Each end of a 44.4 mm square aluminium channel, open at the front, needs a closure that also finishes the row of mouldings inside. Depths are from the front. The lips are 1.2 mm thick and 39.2 mm apart; behind them the channel is 41.8 mm high, and 41.0 mm from 24 mm deep to its back wall at 42.7 mm. Ledges start 21.1 mm deep. On them stand ribs from 19.3 mm deep, with outer faces 37.4 mm apart. The row ends 11 mm inside the channel. A steel plate clamps the closure with two 3.5 mm screws, 18.2 mm above and below centre and 24 mm deep, each in a steel sleeve 5 mm across and 4 mm long. A label 12.5 × 37.5 mm goes on the front. The closure insulates nothing live, but must be flame-retardant. 40,000 are needed a year.

Both ends take the same piece, a PC-ABS V0 injection moulding with a straight pull.

The outer plate is 4 mm thick, as long as the sleeves, so the screws clamp metal on metal and the plastic is only shut in. It is cored from inside to 2 mm to avoid a thick section across its middle. The rim, 3.8 mm wide above and below, stays 4 mm thick and may show sink marks. Round the 5.2 mm sleeve bores, 1.5 mm of wall stays toward the core and 1.4 mm toward the outside.

A tongue reaches 10.75 mm into the channel, 0.25 mm short of the row. Its face is 38.8 mm high and passes between the lips; behind them it steps out to 41.0 mm and cannot come forward. Its 1.6 mm skirts end 20.9 mm deep, outside the ledges' ribs, and so help to tie the channel's walls. Plate and tongue are flush in front and together give the label its place. A 2.5 mm spigot along the back wall locates the rear. All walls have 0.5° of draft.

The part in FreeCAD (millimetres):

```python
"""End cap, standing on its outer face: x runs along the channel's height from its centre, y is the depth from the front, z leads into the channel."""

import math

import FreeCAD as App
import Part
from FreeCAD import Vector

SIZE = 44.4
BODY_WALL = 1.3
REAR_WALL = 1.7  # behind the ports and at the back
LIP_W, LIP_T = 2.6, 1.2
PORT_AT, PORT_DEPTH = 18.2, 24
PORT_W = 5.8
MID = SIZE / 2
PORTS = [(-PORT_AT, PORT_DEPTH), (PORT_AT, PORT_DEPTH)]
LEDGE = PORT_DEPTH - PORT_W / 2
INSIDE = SIZE - 2 * BODY_WALL
BACK_WALL = SIZE - REAR_WALL
DRAFT = 0.5
SLOPE = math.tan(math.radians(DRAFT))
WALL = 1.6
PLATE = 2
PLAY = 0.2
FACE_H, MODULE_H = SIZE - 2 * (LIP_W + PLAY), INSIDE - 4 * PLAY  # the lips and the ledges' ribs guide; the sides have room for a gate's scar
SHOULDER, SKIRT = LIP_T + PLAY, LEDGE - PLAY
CHANNEL = MODULE_H - 2 * WALL
CAP_T, CAP_L, END_PLAY = 4, 15, 0.25
SLEEVE_D = 5
SPIGOT_L = 2.5
GUSSET = 1.5
GUSSET_AT = 17.1


def rectangle(y, width, depth):
    """Corners of a rectangle centred on (0, y), counterclockwise."""
    w, d = width / 2, depth / 2
    return [(-w, y - d), (w, y - d), (w, y + d), (-w, y + d)]


def drafted(points, offset, z, height):
    """Solid from z over the height, narrowing by DRAFT.

    At z its outline runs at the offset outside the counterclockwise points,
    with an arc about each point where the offset opens a gap.
    """
    corners = [Vector(x, y, 0) for x, y in points]
    normals = []
    for a, b in zip(corners, corners[1:] + corners[:1]):
        side = (b - a).normalize()
        normals.append(Vector(side.y, -side.x, 0))
    levels = [(offset, Vector(0, 0, z)), (offset - abs(height) * SLOPE, Vector(0, 0, z + height))]

    faces = []
    joints = []
    for i, corner in enumerate(corners):
        before, after = normals[i - 1], normals[i]
        turn = before.cross(after).z
        if turn * offset > 0:
            first = [corner + before * r + up for r, up in levels]
            last = [corner + after * r + up for r, up in levels]
            bisector = (before + after).normalize()
            middle = [corner + bisector * r + up for r, up in levels]
            angle = math.degrees(math.atan2(turn, before.dot(after)))
            faces.append(Part.makeLine(first[0], first[1]).revolve(corner, Vector(0, 0, 1), angle))
        else:
            miter = (before + after) * (1 / (1 + before.dot(after)))
            first = last = [corner + miter * r + up for r, up in levels]
            middle = None
        joints.append((first, middle, last))

    rims = [[], []]
    for (first, middle, a), (b, _, _) in zip(joints, joints[1:] + joints[:1]):
        if middle:
            for rim, p, m, q in zip(rims, first, middle, a):
                rim.append(Part.Arc(p, m, q).toShape())
        for rim, p, q in zip(rims, a, b):
            rim.append(Part.makeLine(p, q))
        faces.append(Part.Face(Part.makePolygon([a[0], b[0], b[1], a[1], a[0]])))
    for rim in rims:
        faces.append(Part.Face(Part.Wire(rim)))

    shell = Part.makeShell(faces)
    shell.sewShape()
    return Part.makeSolid(shell)


cap = drafted(rectangle(MID, SIZE - 2 * 0.5, SIZE - 2 * 0.5), 0.5, 0, CAP_T)

# the tongue continues the row of modules
half = [
    (FACE_H / 2, 0),
    (FACE_H / 2, SHOULDER),
    (MODULE_H / 2, SHOULDER),
    (MODULE_H / 2, SKIRT),
    # the room behind the face, with drafted sides and gussets in its corners
    (CHANNEL / 2, SKIRT),
    (GUSSET_AT + GUSSET, PLATE + GUSSET),
    (GUSSET_AT, PLATE),
]
# its draft starts at the outer face, its solid on top of the cap
tongue = drafted(
    half + [(-x, y) for x, y in reversed(half)],
    -CAP_T * SLOPE,
    CAP_T,
    CAP_L - END_PLAY - CAP_T,
)

# spigot along the back wall
spigot = drafted(rectangle(BACK_WALL - PLAY - WALL / 2, CHANNEL, WALL), 0, CAP_T, SPIGOT_L)

hollow = drafted(
    rectangle(MID - 0.5, CHANNEL - 1 - 2 * 2, CHANNEL + 0.3 - 2 * 2),
    2,
    CAP_T,
    PLATE - CAP_T,
)
boss_r = SLEEVE_D / 2 + WALL
for x, y in PORTS:
    boss = Part.makeCone(boss_r + (CAP_T - PLATE) * SLOPE, boss_r, CAP_T - PLATE, Vector(x, y, PLATE))
    hollow = hollow.cut(boss)

bore_r = (SLEEVE_D + PLAY) / 2
bores = [Part.makeCone(bore_r - CAP_T * SLOPE, bore_r, CAP_T, Vector(x, y, 0)) for x, y in PORTS]

result = cap.fuse(tongue).fuse(spigot).cut(hollow)
for bore in bores:
    result = result.cut(bore)
result = result.removeSplitter()
Part.show(result)
```
